- Softens the last touch when a press ram reaches either end of its travel, just before steel stops meet.
- Each seat is a round recess 64.2 mm across. The rear one is 2 mm deep. The front one is 4.5 mm deep, with the steel stop face level with its mouth. The part is glued into its seat.
- The front seat's floor has a hole chamfered to 52 mm, and a 50 mm ram slides through it.
- Flat steel faces strike it: a ring from 47 to 87 mm across at the rear, and from 51 to 69 mm at the front.
- It must be touched 1.5 mm before the steel stops meet. These then carry the rest, up to 30 kN.
- Surroundings: grease and oil mist.
- Two per cylinder, 400 a year, the same part at both ends.

The front seat sets the thickness: 4.5 mm of recess and 1.5 mm proud make 6 mm. The steel stops limit the squeeze to 1.5 mm, a quarter of the thickness, so the rubber never carries the full force.

The outside is 64 mm, an easy fit in the recess, where the glue holds it. The bore has to leave room for the bulge, because rubber keeps its volume. The ring's face is 754 mm², so a 1.5 mm squeeze moves about 1,130 mm³. The recess blocks the way out, and if all of it goes inward the bore closes by about 1.5 mm a side. A 56 mm bore leaves 3 mm to the ram, so the two stay apart.

Nitrile rubber stands the grease and oil. A flat ring needs no mould: it is cut from 6 mm sheet on a steel-rule die, which is cheap enough for 400 a year.

The part in FreeCAD (millimetres):

```python
"""Buffer."""

import FreeCAD as App
import Part
from FreeCAD import Vector

BUFFER_D = 64
BUFFER_BORE = 56
BUFFER_T = 6

buffer = Part.makeCylinder(BUFFER_D / 2, BUFFER_T).cut(Part.makeCylinder(BUFFER_BORE / 2, BUFFER_T))

result = buffer
Part.show(result)
```
